- Shroud round the propeller of a small underwater thruster. It adds thrust, takes knocks, and keeps line and weed off the blades when water is drawn in from behind.
- Datum: plane of the four support arms, z aft along the shaft.
- Arms: 7 mm round, ends flat at radius 35.6, 90° apart, tapped M3 for M3 × 10 countersunk screws with 6 mm heads.
- Propeller: tips on a cone of 10° a side, narrowing aft, radius 30 at z 21.3. It is in place before the shroud goes on from behind.
- Propeller nuts: up to 8.1 mm across, turning on the axis from z 27.5 to 40.5.
- Limit across everything: 90 mm.
- Knock: 200 N forwards on any one spot of its rear or outer edge.
- Sea water and sunlight. 1,000 a year; one simple mould without slides.

A mould without slides means that everything must release along the shaft. The propeller's cone helps: I give the bore the same 10°, which is generous draft, keeps a 0.96 mm tip gap, and lets the shroud slide on from behind. Black acetal takes up little water and is tough in thin ribs.

The skin is widest, 76 mm, near the arms' plane, so the mould parts there and the screw bosses, 79 mm across, split in half. The arms' seats are slots open to the front. They release with the core and slip over the arms, and their closed ends take a push from behind. The radial screw holes would need slides, so they are drilled and countersunk in a jig.

Across the outlet stand six spokes, 1.2 mm thick and 3.5 mm deep, drafted both ways from their thickest line. They meet in an open hexagon, 11.6 mm across flats, which clears the turning nuts by about 1.8 mm.

The part in CadQuery (millimetres):

```python
"""Duct."""

import math
import cadquery as cq

strut_at, outlet_at = 116.5, 149.5
duct_d = 79
strut_count = 4
strut_d = 7
strut_end_r = 35.6
duct_skin_d, inlet_d, outlet_d, outlet_wall = 76, 74, 60, 1.1
duct_front, duct_rear = -6.5, outlet_at - strut_at
inlet_arc, skin_arc, rim_round = 25, 115, 0.4
duct_cone = 10  # degrees a side, inside
boss_d, boss_foot_d, boss_h, boss_round, boss_blend = 7.4, 9.8, 3, 0.4, 1
screw_hole_d = 3.4
countersink_d = 6.4
spokes, spoke_t, spoke_front_t, spoke_crest_t, spoke_depth = 6, 1.2, 1.05, 0.6, 3.5
guard_hub_r, window_corner = 7.4, 0.6


def radial(r, angle=0):
    """A place at radius r whose own z points away from the shaft."""
    return (
        cq.Location((0, 0, 0), (0, 0, 1), angle)
        * cq.Location((r, 0, 0))
        * cq.Location((0, 0, 0), (0, 1, 0), 90)
    )


def duct_bore_r(z):
    return outlet_d / 2 - outlet_wall + (duct_rear - z) * math.tan(math.radians(duct_cone))


guard_front, guard_crest = duct_rear - spoke_depth, duct_rear - rim_round
guard_levels = [(guard_front, spoke_front_t, 0.05), (guard_crest, spoke_t, 0.05), (duct_rear, spoke_crest_t, rim_round + 0.05)]
boss_places = [radial(duct_d / 2, k * 360 / strut_count) for k in range(strut_count)]


def hub_window(z, t):
    """The outline of the hexagonal window inside the hub."""
    r = guard_hub_r - t / 2 / math.cos(math.pi / spokes)
    wire = (
        cq.Workplane("XY", origin=(0, 0, z))
        .transformed(rotate=(0, 0, 90))
        .polygon(spokes, 2 * r)
        .val()
    )
    return wire.fillet2D(window_corner, wire.Vertices())


def spoke_window(z, t, reach):
    """The outline of the window between two spokes, from the hub out to the bore."""
    half = math.pi / spokes
    r = duct_bore_r(z) + reach
    inner_x = guard_hub_r * math.cos(half) + t / 2
    inner_y = inner_x * math.tan(half) - t / 2 / math.cos(half)
    outer = half - math.asin(t / 2 / r)
    outer_x, outer_y = r * math.cos(outer), r * math.sin(outer)
    wire = (
        cq.Workplane("XY", origin=(0, 0, z))
        .moveTo(inner_x, -inner_y)
        .lineTo(outer_x, -outer_y)
        .threePointArc((r, 0), (outer_x, outer_y))
        .lineTo(inner_x, inner_y)
        .close()
        .val()
    )
    return wire.fillet2D(window_corner, wire.Vertices())


def guard():
    """An open hexagon with a spoke at each corner: a disc with seven drafted windows."""
    disc = (
        cq.Workplane("XZ")
        .polyline([(0, guard_front), (outlet_d / 2, guard_front), (outlet_d / 2 - rim_round, duct_rear), (0, duct_rear)])
        .close()
        .revolve(360, (0, 0, 0), (0, 1, 0))
    )
    hub = cq.Solid.makeLoft([hub_window(z, t) for z, t, _ in guard_levels], True)
    disc = disc.cut(cq.Workplane(obj=hub))
    window = cq.Workplane(obj=cq.Solid.makeLoft([spoke_window(*level) for level in guard_levels], True))
    for k in range(spokes):
        disc = disc.cut(window.rotate((0, 0, 0), (0, 0, 1), k * 360 / spokes))
    return disc


def duct_as_moulded():
    duct = (
        cq.Workplane("XZ")
        .moveTo(duct_bore_r(duct_front), duct_front)
        .lineTo(inlet_d / 2, duct_front)
        .radiusArc((duct_skin_d / 2, 0), -inlet_arc)
        .radiusArc((outlet_d / 2, duct_rear), -skin_arc)
        .lineTo(duct_bore_r(duct_rear), duct_rear)
        .close()
        .revolve(360, (0, 0, 0), (0, 1, 0))
        .edges("<Z or >Z")
        .fillet(rim_round)
    )
    # screw bosses
    boss = cq.Solid.makeCone(boss_foot_d / 2, boss_d / 2, boss_h, pnt=cq.Vector(0, 0, -boss_h))
    bosses = cq.Workplane("XY").pushPoints(boss_places).eachpoint(lambda place: boss.moved(place), True)
    duct = duct.union(bosses)
    duct = duct.edges().filter(lambda e: e.geomType() == "CIRCLE" and abs(e.radius() - boss_d / 2) < 0.01).fillet(boss_round)
    duct = duct.edges().filter(lambda e: e.geomType() == "BSPLINE").fillet(boss_blend)
    # seats for the struts' ends, open toward the inlet
    for k in range(strut_count):
        seat = (
            cq.Workplane(cq.Plane(radial(strut_end_r, k * 360 / strut_count)))
            .center(-duct_front / 2, 0)
            .slot2D(-duct_front + strut_d + 0.2, strut_d + 0.2)
            .extrude(-3)
        )
        duct = duct.cut(seat)
    return duct.union(guard())


result = (
    cq.Workplane("XY")
    .add(duct_as_moulded())
    .pushPoints(boss_places)
    .cskHole(screw_hole_d, countersink_d, 90, depth=duct_d / 2 - strut_end_r)
)
```
